Design the lower body of a toy cat; 100,000 a year, dry use. Datum midway between the leg axes: x left, y tailward, z up.

- Upper shell: seam z −4, dipping to −8 over y −65 to −22. Its 5.4 mm bosses, cored 2.1, end at (±26.5, −54.5, 5), (±26, 31, 9), (±18, 70, 10).
- Leg hubs: 21 mm across, axes y ±43.5, z 0; stop sectors 13 mm in radius, x ±31.3 to ±34.9. Stop faces at −76° and 180° (shoulders), −16° and 250° (hips), from tailward, upward positive; 175 N each, 12 mm out.
- Gearbox lugs: (9.3, −64, −11), (9.3, 20.5, −4), and both turned half round z.
- Cell: 14.4 x 52 along y, centre (0, 5, −20.4), from below; plug 10 x 6; hatch 20 x 71, its top at z −28.3, with captive screws 2 x 10, threaded over the last 4.5, at (−3.5, −26.5), (3.5, 36.5).
- Speaker: 28 across, facing down, (0, −48.5, −27.5); clamp holes (±20, −48.5, −22.5).
- Port board: (±18, 51.3, −20.8); switch x −6.5, USB-C x 7.5.
- Main board: (16.5, 21.5, 20), (12, 63.7, 20).
- Chest badge at y −75 takes 50 N; its wings fill x ±13, y −75 to −72.7, z −10 to −4.2.

Almost everything in the body stands on this shell, so I make it a tray that is loaded from above. ABS, injection moulded with 2 mm walls, puts every seat into one piece. Bosses, posts and ribs all rise along z, so the tool opens in one direction, and the hub seats are saddles open at the top.

The cell's bay is a box let in from below, 15.4 x 53.6 mm with 1.3 mm walls, which leaves 0.5 mm beside the cell. A 6.4 x 11 mm window in its roof passes the cell's plug. Six wells from below take the screws' heads, and a socket at the top of each centres the upper shell's boss.

Ribs beside the hubs form the leg stops. On 2.35 x 3.6 mm of contact, 175 N is 21 MPa; should one stop take both shares it is 41 MPa, about where ABS yields, so this wants testing. Land and ribs hold the badge from both sides. Five slots, 1.8 mm wide, let the sound out, and the USB socket sits in a 13 x 7.2 mm recess for the plug's overmould.

The model, in build123d:

```python
"""Lower torso shell."""

import math
from bisect import bisect
from functools import cache
from itertools import accumulate
from build123d import *

DRAFT, BOSS_DRAFT = 1, 0.7  # degrees
WALL = 2  # head and torso
THIN = 1.6  # floor under a screw's head
PILOT_D = 2.1
CLEAR_D = 2.8
BOSS_D = 5.4
WELL_D = 5.6
SMALL_D, SMALL_PILOT, SMALL_CLEAR = 2, 1.6, 2.2  # tapping screws 2, where a boss is short
SOCKET = 1  # a boss enters its well by this much
AXIS_Y = 43.5  # shoulder and hip axes
SEAM, SEAM_DIP, DIP_Y = -4, 4, (-69, -65, -22, -18)  # the seam drops beside the shoulders
CHEST = [(-80, 5, -6, 9), (-79, 11, -11, 14), (-77, 17, -16, 18), (-73, 24, -22, 22), (-67, 30, -28, 25), (-59, 34, -33, 28), (-50, 36.5, -35, 30),
         (-40, 37, -36, 31), (-28, 36.5, -36, 31), (-15, 34.5, -34, 30), (-3, 31, -32.5, 28), (7, 29, -30.5, 26.5)]  # y, half width, belly, back
RUMP = [(12, 32, -31, 29.5), (20, 33.5, -31, 32), (30, 35.5, -31, 35), (43, 36.5, -31, 37), (56, 35.5, -30, 36), (67, 32, -27, 32), (75, 26, -23, 26),
        (81, 18, -17, 18), (84, 11, -12, 11), (85, 5, -7, 4)]
BACK_FULL, BELLY_FULL = 2.6, 2.3  # 2 is an ellipse, more is fuller
FLANK, PAD_R = 37.4, 16.5  # flat pads under the thighs
JOURNAL_R, JOURNAL_END = 10.5, 31.3  # leg hubs in the torso's openings
STOP_R, STOP_HALF, STOP_OVER = 13, 68, 5  # the hub's stop sector: radius, half angle; it meets its ribs so far past the leg's range
TORSO_SCREWS = [(26.5, -54.5, 5, 14.5), (26, 31, 9, 18.5), (18, 70, 10, 19.5)]  # x, y, joint face, end of the pilot hole
DIMPLE_Y, DIMPLE_Z, DIMPLE_R, DIMPLE_SLOPE = -62, -30.3, (7, 5), 28  # oval dent under the chest
BADGE = [(-3.4, -13.2, 1.6), (3.4, -13.2, 1.6), (8.8, 0, 1.6), (6.6, 2.6, 1.6), (-6.6, 2.6, 1.6), (-8.8, 0, 1.6)]  # about the seam
BADGE_Y = -75
BADGE_WING = (13, -6, 2.3)
CELL_Y = 5
BAY_W, BAY_L, BAY_TOP = 15.4, 53.6, -13.2
PLUG_WINDOW, PLUG_WINDOW_AT = (6.4, 11), (3, 25.8)  # the cell's in-line plug, JST XH, is drawn out through it
HATCH_Z = -28.3
HATCH_W = 20
HATCH_SCREW = (3.5, 31.5)
CAPTIVE_L = 10
CAPTIVE_THREAD = 4.5
SPEAKER_Y, SPEAKER_Z, CLAMP_X = -48.5, -27.5, 20
SPEAKER_D = 28
SPEAKER_H = 5
SLOTS, SLOT_PITCH, SLOT_W, SLOT_L, SLOT_Y = 5, 3.6, 1.8, 13, -47
MAIN_AT = (0, 41.5, 20)
MAIN_HOLES = [(16.5, -20), (12, 22.2)]
MAIN_POST_D = 4.4
PORT_AT = (0, 51.3, -20.8)
PORT_HOLES = [(-18, 0), (18, 0)]
SWITCH_X = -6.5
SWITCH_BODY = (12.7, 6.9, 8)
USB_X = 7.5
USB_SHELL = (8.94, 3.16, 9.25)
USB_RECESS = (13, 7.2, 0.15)  # it takes the largest USB-C overmould, 12.35 x 6.5; the socket stands so far out of its floor
HEAD_AT, NECK_TILT = (0, -64.3, 65.7), 14
HEAD_FOOT = 38.5
COLLAR_R = 27.8
COLLAR_H = 6.7
FORE, HIND = 30.5, 27.5  # axis to knee
POSE = {FORE: (-13, 5), HIND: (16, -27)}  # thigh angle, and the shank's angle to the thigh
LEG_RANGES = [-80, 30], [-49, 71]  # shoulders; hips, which stand upright at 21
BOX_X = 9.3
CASE_LUGS = [(-20.5, -11, -9), (64, -4, 59)]


def toward(length, angle, start=(0, 0)):
    return start[0] + length * math.cos(math.radians(angle)), start[1] + length * math.sin(math.radians(angle))


def tan(angle):
    return math.tan(math.radians(angle))


DECK = HEAD_FOOT + COLLAR_H
NECK = Location(HEAD_AT, (90 + NECK_TILT, 0, 0))


def peg(at, tip, root, r, draft=DRAFT):
    """A round boss or core pin along Z: radius r at its tip, wider toward its root."""
    plane, long = Plane((*at[:2], tip), z_dir=(0, 0, root - tip)), abs(root - tip)
    return Solid.make_cone(r, r + long * tan(draft), long, plane) if draft else Solid.make_cylinder(r, long, plane)


def pin(at, z0, z1, d):
    return peg(at, z0, z1, d / 2, 0)


def block(x0, x1, y0, y1, z0, z1):
    return Solid.make_box(abs(x1 - x0), abs(y1 - y0), abs(z1 - z0), Plane((min(x0, x1), min(y0, y1), min(z0, z1))))


def outline(corners, grow=0, z=0):
    """A closed line drawn anticlockwise round circles (x, y, r); a negative r is a hollow corner."""
    corners, lines = [(Vector(x, y, z), r + grow) for x, y, r in corners], []
    for (a, ra), (b, rb) in zip(corners, corners[1:] + corners[:1]):
        way = math.atan2((b - a).Y, (b - a).X) - math.acos((ra - rb) / (b - a).length)
        out = Vector(math.cos(way), math.sin(way))
        lines.append((a + out * ra, b + out * rb))
    edges = []
    for (p, q), (r, _) in zip(lines, lines[1:] + lines[:1]):
        edges += [Edge.make_line(p, q), Edge.make_tangent_arc(q, (q - p).normalized(), r)]
    return Wire(edges)


def pad(corners, tip, root, grow=0, draft=DRAFT):
    """A drafted prism along Z: the outline at its tip, wider toward its root."""
    if not draft:
        return Solid.extrude(Face(outline(corners, grow, tip)), (0, 0, root - tip))
    return Solid.make_loft([outline(corners, grow, tip), outline(corners, grow + abs(root - tip) * tan(draft), root)], True)


def oblong(x0, x1, y0, y1, r=1):
    return [(x0 + r, y0 + r, r), (x1 - r, y0 + r, r), (x1 - r, y1 - r, r), (x0 + r, y1 - r, r)]


def centred(width, length, r=1, at=(0, 0)):
    return oblong(at[0] - width / 2, at[0] + width / 2, at[1] - length / 2, at[1] + length / 2, r)


def sector(r, start, end, z0, z1):
    """A slice of a disc about Z, anticlockwise from start to end."""
    return Pos(0, 0, z0) * Rot(0, 0, start) * Solid.make_cylinder(r, z1 - z0, angle=end - start)


def frustum(x0, x1, y0, y1, side, draft=DRAFT, high=80):
    """A box that has these sides at Z = 0 and narrows toward that side of it; it trims drafted flats on a shell."""
    rims = [(z * side, z * tan(draft)) for z in (-20, high)]
    return Solid.make_loft([Wire.make_polygon([(x0 + d, y0 + d, z), (x1 - d, y0 + d, z), (x1 - d, y1 - d, z), (x0 + d, y1 - d, z)]) for z, d in rims], True)


def well(at, face, way, grow=0):
    """The hole that takes a screw's head from outside, down to a floor over the joint face."""
    return peg(at, face + way * (THIN - grow), face + way * 70, WELL_D / 2 + grow, BOSS_DRAFT)


def well_wall(at, face, way, root=None):
    return peg(at, face - way * SOCKET, face + way * 70 if root is None else root, WELL_D / 2 + 1.3, BOSS_DRAFT)


def well_holes(at, face, way):
    """Well, screw hole, and the socket that centres the other shell's boss."""
    return [well(at, face, way), pin(at, face - way, face + way * 3, CLEAR_D), peg(at, face, face - way * 2, BOSS_D / 2 + 0.15, 5)]


def boss(at, face, way, d=BOSS_D):
    return peg(at, face, face + way * 60, d / 2, BOSS_DRAFT)


def pilot(at, face, end, d=PILOT_D):
    """A cored hole, d across at its mouth in the face."""
    return peg(at, face - math.copysign(0.5, end - face), end, d / 2, -BOSS_DRAFT)


def both(places):
    return [(side * x, *rest) for x, *rest in places for side in (-1, 1)]


def arch(half, high, full, count=12):
    """Evenly spaced points over half a superellipse, leaning in by the draft, and the tangents at its feet."""
    lean, turns = tan(1.5 * DRAFT) * abs(high), [k * math.pi / 300 for k in range(301)]
    rise = [abs(math.sin(t)) ** (2 / full) if 0 < k < 300 else 0 for k, t in enumerate(turns)]
    fine = [Vector((half - lean * r) * math.copysign(abs(math.cos(t)) ** (2 / full), math.cos(t)), high * r) for t, r in zip(turns, rise)]
    run = [0, *accumulate((b - a).length for a, b in zip(fine, fine[1:]))]
    spots = [(bisect(run, s := run[-1] * k / count) - 1, s) for k in range(1, count)]
    points = [fine[0], *(fine[i] + (fine[i + 1] - fine[i]) * ((s - run[i]) / (run[i + 1] - run[i])) for i, s in spots), fine[-1]]
    return points, [Vector(-lean, way * high).normalized() * (run[-1] / count) for way in (1, -1)]


def section(foot, across, half, high, full):
    """A closed arch that stands on the point foot, spans the direction across and rises along Z."""
    points, ways = arch(half, high, full)
    turn = lambda p: Vector(across) * p.X + Vector(0, 0, p.Y)
    points = [Vector(foot) + turn(p) for p in points]
    return Wire([Edge.make_spline(points, [turn(w) for w in ways], parameters=list(range(len(points))), scale=False), Edge.make_line(points[-1], points[0])])


def even(rows, count):
    """Rows at even steps, on curves that pass through the given ones and never overshoot them."""
    steps = [math.hypot(b[0] - a[0], max(abs(v - u) for u, v in zip(a[1:], b[1:]))) for a, b in zip(rows, rows[1:])]
    rates = [[(v - u) / h for u, v in zip(a, b)] for a, b, h in zip(rows, rows[1:], steps)]
    slopes = [rates[0], *([2 * p * q / (p + q) if p * q > 0 else 0 for p, q in zip(a, b)] for a, b in zip(rates, rates[1:])), rates[-1]]
    out = []
    for i in range(count):
        s, k = i * sum(steps) / (count - 1), 0
        while k < len(steps) - 1 and s > steps[k]:
            s, k = s - steps[k], k + 1
        t, h = s / steps[k], steps[k]
        out.append([(1 + 2 * t) * (1 - t) ** 2 * a + t * (1 - t) ** 2 * h * p + t * t * (3 - 2 * t) * b + t * t * (t - 1) * h * q
                    for a, b, p, q in zip(rows[k], rows[k + 1], slopes[k], slopes[k + 1])])
    return out


def lofted(*runs):
    """One solid through runs of arches that stand on one plane; two runs that share an arch meet in a crease."""
    walls = [max(Solid.make_loft(run, len(run) == 2).faces(), key=lambda face: face.bounding_box().size.Z * (face.geom_type != GeomType.PLANE)) for run in runs]
    ends = [runs[0][0], runs[-1][-1]]
    level = lambda edges: [edge for edge in edges if abs(edge.position_at(0.5).Z - edge.position_at(0).Z) < 1e-4]
    foot = Wire.combine(level(edge for shape in walls + ends for edge in shape.edges()), 1e-4)[0]
    return Solid(Shell([*walls, *map(Face, ends), Face(foot)])).fix()


def one(shape):
    """The one solid that a boolean leaves."""
    return max(shape.solids(), key=lambda s: s.volume)


def right_hand(piece):
    return piece.mirror(Plane.YZ)


@cache
def torso_skin(side, wall=0):
    """The upper (1) or lower (-1) half of the torso, wall under its surface; it runs a little past the seam."""
    rows, shrunk = CHEST + RUMP, []
    for k, (y, half, belly, back) in enumerate(rows):
        a, b = rows[max(k - 1, 0)], rows[min(k + 1, len(rows) - 1)]
        normal = Vector(b[1] - a[1], b[0] - a[0]).normalized() * wall
        shrunk.append((y + normal.X, half - normal.Y, back - normal.Y if side > 0 else belly + normal.Y))
    foot = (SEAM - SEAM_DIP if side > 0 else SEAM) - side * (1 + wall / 4)
    chest, rump = ([section((0, y, foot), (1, 0, 0), half, top - foot, BACK_FULL if side > 0 else BELLY_FULL) for y, half, top in even(part, 15)]
                   for part in (shrunk[:len(CHEST)], shrunk[len(CHEST):]))
    skin = lofted(chest, [chest[-1], rump[0]], rump)
    pads = [Pos(0, y, foot) * Rot(0, 0, 90) * Solid.extrude(Face(section((0, -FLANK - 2, 0), (1, 0, 0), PAD_R - wall, side * (PAD_R - wall) - foot, 2.4 if side > 0 else 2)), (0, 2 * FLANK + 4, 0))
            for y in (-AXIS_Y, AXIS_Y)]
    flats = Pos(0, 0, SEAM) * frustum(wall - FLANK, FLANK - wall, CHEST[0][0] + 0.1 + wall, RUMP[-1][0] - 0.1 - wall, side)
    skin = one(skin.fuse(*pads) & flats)
    return one(skin.cut(NECK * block(-50, 50, -DECK - wall, 20, -COLLAR_R - 8, 60))) if side > 0 else skin


def seam_prism(side):
    """All that lies above (1) or below (-1) the torso's seam."""
    line = [(-150, SEAM), *zip(DIP_Y, (SEAM, SEAM - SEAM_DIP, SEAM - SEAM_DIP, SEAM)), (150, SEAM), (150, side * 120), (-150, side * 120)]
    return Solid.extrude(Face(Wire.make_polygon([(-100, y, z) for y, z in line])), (200, 0, 0))


def torso_screws():
    return [((x, y), face, end) for x, y, face, end in both(TORSO_SCREWS)]


def hub_notches(side):
    """Openings for the leg hubs: an arch in the upper shell, a saddle in the lower."""
    line = [(0, 0, JOURNAL_R + 0.15), (side * 20, 0, JOURNAL_R + 0.65)]
    return [Pos(0, y, 0) * Rot(0, 90, 0) * pad(line, hand * (JOURNAL_END - 0.2), hand * 50, 0, 0) for y in (-AXIS_Y, AXIS_Y) for hand in (-1, 1)]


BADGE_AT = Location((0, BADGE_Y, SEAM), (90, 0, 0))


def badge_notch():
    return BADGE_AT * pad(BADGE, -0.5, 12, 0.1, 0)


def main_holes():
    return [(MAIN_AT[0] + x, MAIN_AT[1] + y) for x, y in MAIN_HOLES]


def cell_bay(grow=0):
    """The bay, the recess for its hatch, and the two pilot holes, each behind a room into which its screw's thread backs out."""
    free, end = HATCH_Z + CAPTIVE_THREAD, HATCH_Z + CAPTIVE_L - 0.3
    holes = [peg(at, end + grow, HATCH_Z - 0.5, SMALL_D / 2 + grow, BOSS_DRAFT) if grow else pilot(at, free, end, SMALL_PILOT).fuse(peg(at, free, HATCH_Z - 0.5, SMALL_CLEAR / 2, BOSS_DRAFT))
             for at in hatch_screws()]
    return [pad(centred(BAY_W, BAY_L, 1.5, (0, CELL_Y)), BAY_TOP + grow, -45, grow), pad(hatch_line(), HATCH_Z + grow, -45, grow + 0.2), *holes]


def hatch_line():
    return centred(HATCH_W, 2 * HATCH_SCREW[1] + 8, 4, (0, CELL_Y))


def hatch_screws():
    return [(side * HATCH_SCREW[0], CELL_Y + side * HATCH_SCREW[1]) for side in (-1, 1)]


def case_seats():
    """Bosses under the gearboxes' lugs."""
    return [((side * BOX_X, side * (u - AXIS_Y)), v) for side in (1, -1) for u, v, _ in CASE_LUGS]


def port_holes():
    return [(PORT_AT[0] + x, PORT_AT[1] + y) for x, y in PORT_HOLES]


def belly_windows():
    """Sound slots, and the windows of the switch and the charging socket."""
    slots = [pad(centred(SLOT_W, SLOT_L, 0.8, ((k - SLOTS // 2) * SLOT_PITCH, SLOT_Y)), -30, -40, 0, 0) for k in range(SLOTS)]
    return slots + [pad(centred(size[0] + 0.6, size[1] + 0.6, r, (x, PORT_AT[1])), -25, -35, 0, 0) for x, size, r in ((SWITCH_X, SWITCH_BODY, 0.4), (USB_X, USB_SHELL, 1.5))]


def usb_recess():
    long, wide, proud = USB_RECESS
    return pad(centred(long, wide, 1.5, (USB_X, PORT_AT[1])), PORT_AT[2] - USB_SHELL[2] + proud, -35)


def leg_stops(outer, foot):
    """Ribs beside the hubs, out to x = outer; a hub's sector lands on them if its leg is forced past its range."""
    ribs = []
    for y, length, (forward, back) in zip((-AXIS_Y, AXIS_Y), (FORE, HIND), LEG_RANGES):
        ends = [90 + POSE[length][0] + angle + side * (STOP_HALF + STOP_OVER) for side, angle in ((-1, forward), (1, back))]
        swept = Plane((0, y, 0), x_dir=(0, 1, 0), z_dir=(1, 0, 0)) * sector(2 * STOP_R, *ends, 0, 50)
        for side, end in zip((1, -1), ends):
            across, up = toward(STOP_R - 1.1, end)
            span = sorted((y + across + side * 1.4, y + across - side * (1.5 + abs(up) / 7)))
            inner = min([JOURNAL_END, *(x + WELL_D / 2 + 0.5 for x, at, *_ in TORSO_SCREWS if span[0] < at < span[1])])  # one rib joins a screw's well
            ribs.append(one(pad(oblong(inner, outer, *span, 0.3), 0.5, foot, 0, BOSS_DRAFT).cut(swept)))
    return ribs + [right_hand(rib) for rib in ribs]


def torso_wells(root=None):
    walls = [well_wall((-x, y), face, -1, root) for x, y, face, _ in TORSO_SCREWS]
    return walls + [right_hand(wall) for wall in walls]


clamp_z, clamps = SPEAKER_Z + SPEAKER_H, both([(CLAMP_X, SPEAKER_Y)])
wing_x, _, wing_t = BADGE_WING
seat = peg((0, SPEAKER_Y), SPEAKER_Z + 1.5, -40, SPEAKER_D / 2 + 1.4).cut(pin((0, SPEAKER_Y), SPEAKER_Z, 0, SPEAKER_D + 0.3), peg((0, SPEAKER_Y), -40, 0, SPEAKER_D / 2 - 1.3))
inside = [*torso_wells(), *cell_bay(1.3), seat, *(boss(at, clamp_z, -1) for at in clamps),
          *(boss(at, top, -1) for at, top in case_seats()), *(boss(at, PORT_AT[2], -1) for at in port_holes()), *leg_stops(FLANK, -30),
          *(peg(at, MAIN_AT[2], -40, MAIN_POST_D / 2, BOSS_DRAFT) for at in main_holes()),
          pad(oblong(-wing_x, wing_x, BADGE_Y - 9, BADGE_Y - 0.25), SEAM + 2, -30, 0, BOSS_DRAFT),  # land in front of the badge's wings
          *(pad(centred(wide, long, 0.4, (x, BADGE_Y + wing_t + y)), top, -30, 0, BOSS_DRAFT)  # ribs behind them, and their braces
            for x in (1.2 - wing_x, wing_x - 1.2) for wide, long, y, top in ((1.5, 5.3, 2.8, SEAM - 0.5), (1.3, 8.5, 6.75, CASE_LUGS[0][1] - 0.4)))]
floor = Plane((0, DIMPLE_Y, DIMPLE_Z), x_dir=(1, 0, 0), z_dir=(0, tan(DIMPLE_SLOPE), 1))
dimple = pad([(side * (DIMPLE_R[0] - DIMPLE_R[1]), DIMPLE_Y, DIMPLE_R[1]) for side in (-1, 1)], -20, -40) & floor * block(-20, 20, -20, 20, 0, -20)
with BuildPart() as shell:
    add(one(torso_skin(-1) & seam_prism(-1)))
    add(torso_skin(-1, WALL).cut(*inside), mode=Mode.SUBTRACT)
    add(torso_wells(SEAM - SEAM_DIP - 2))
    add([peg(at, top, top - 6, BOSS_D / 2, BOSS_DRAFT) for at, top in case_seats() if top >= SEAM])
    add([peg(at, MAIN_AT[2], SEAM - 2, MAIN_POST_D / 2, BOSS_DRAFT) for at in main_holes()])
    add([rib for rib in leg_stops(FLANK - WALL - 0.3, SEAM - SEAM_DIP - 2) if rib.bounding_box().max.Z > SEAM - SEAM_DIP])
    add([hole for at, face, _ in torso_screws() for hole in well_holes(at, face, -1)], mode=Mode.SUBTRACT)
    add([*cell_bay(), pad(centred(*PLUG_WINDOW, 0.6, PLUG_WINDOW_AT), BAY_TOP - 1, BAY_TOP + 3, 0, 0), *belly_windows(), usb_recess()], mode=Mode.SUBTRACT)
    add([*(pilot(at, clamp_z, clamp_z - 7) for at in clamps), *(pilot(at, PORT_AT[2], PORT_AT[2] - 5.2, SMALL_PILOT) for at in port_holes()),
         *(pilot(at, top, top - (12 if top < SEAM else 7)) for at, top in case_seats()), *(pilot(at, MAIN_AT[2], MAIN_AT[2] - 6, SMALL_PILOT) for at in main_holes())], mode=Mode.SUBTRACT)
    add([*hub_notches(-1), badge_notch(), one(dimple)], mode=Mode.SUBTRACT)

result = shell.part
```
